- Pulled by a rod, it compresses two nested springs in a robot's counterbalance.
- Datum: the rod's rear end face. Lengths run rearward.
- Rod: 40 mm, with an M20 thread 44 deep in its end.
- Outer spring: 278 outside, 222 inside, ending at 20 mm, up to 21.6 kN.
- Inner spring: 204 outside, 160 inside, ending at 14 mm, up to 15.4 kN.
- It moves in a cast bore of 296 and must not touch it, as only the rod is guided.
- An end plate stands at 48 mm when the rod is farthest back. It has an opening of 200 in its middle.
- 400 a year; the joint must not work loose under millions of strokes.

The springs push near the rim and the rod pulls in the middle, so the disc is bent like a plate. It gets thicker inward: 20 mm under the outer spring, 26 under the inner and 34 at the hub. Where the 64 mm hub begins, the moment is (21.6 × 93 + 15.4 × 59) / (2π × 32) = 14.5 kN·mm per mm, or about 75 MPa. C45 bears that easily.

It is turned from a sawn slug and blackened. The outside of 282 leaves 7 mm a side in the bore. Pilots of 221 and 159 centre the springs with 0.5 mm a side.

The rod enters a socket 40.06 wide and 8 deep, which centres it; the socket's floor, on which its end face is clamped, keeps it square. An M20 screw of class 8.8 pulls it home through a 22 mm web. Tightened to 400 N m, it clamps with about 100 kN, so the springs' 37 kN, which alone would be 151 MPa in the screw, never part the joint; thread lock keeps the screw from turning. Its head sits in a recess 36 wide and 18 deep.

The model, in CadQuery:

```python
"""Piston. Seats both springs of the counterbalance. The rod's rear end face lies at z = -56, and rearward is -z."""

import cadquery as cq

SLIP = 0.06  # play: of a spigot in its recess
ROD_D = 40
PISTON_X, ROD_X0, SEAT_STEP = -76, -56, 6
SPRINGS = {"Outer spring": (278, 28, 8, 750), "Inner spring": (204, 22, 10.5, 715)}  # outside, wire, active coils, free length
PILOT_PLAY = 1  # on the diameter
OUTER_PILOT, INNER_PILOT = (outside - 2 * wire - PILOT_PLAY for outside, wire, *_ in SPRINGS.values())
CHAMFER = 1

piston = (
    cq.Workplane("XY", origin=(0, 0, PISTON_X - 20))
    .circle(282 / 2)
    .extrude(20)
    .faces(">Z").edges().chamfer(CHAMFER)
    # spring pilots
    .faces(">Z").workplane()
    .circle(OUTER_PILOT / 2)
    .extrude(SEAT_STEP)
    .faces(">Z").edges().chamfer(CHAMFER)
    .faces(">Z").workplane()
    .circle(INNER_PILOT / 2)
    .extrude(14 - SEAT_STEP)
    .faces(">Z").edges().chamfer(CHAMFER)
    # boss around the rod's end
    .faces(">Z").workplane()
    .circle(64 / 2)
    .extrude(ROD_X0 + 8 - (PISTON_X + 14))
    # rod recess, screw hole and rear counterbore
    .faces(">Z").workplane()
    .cboreHole(22, ROD_D + SLIP, 8)
    .faces("<Z").workplane()
    .hole(36, ROD_X0 - 22 - (PISTON_X - 20))
    .faces("<Z or >Z").edges().chamfer(CHAMFER)
    # both ends of the screw hole
    .edges(cq.selectors.RadiusNthSelector(0)).chamfer(CHAMFER)
)

result = piston
```
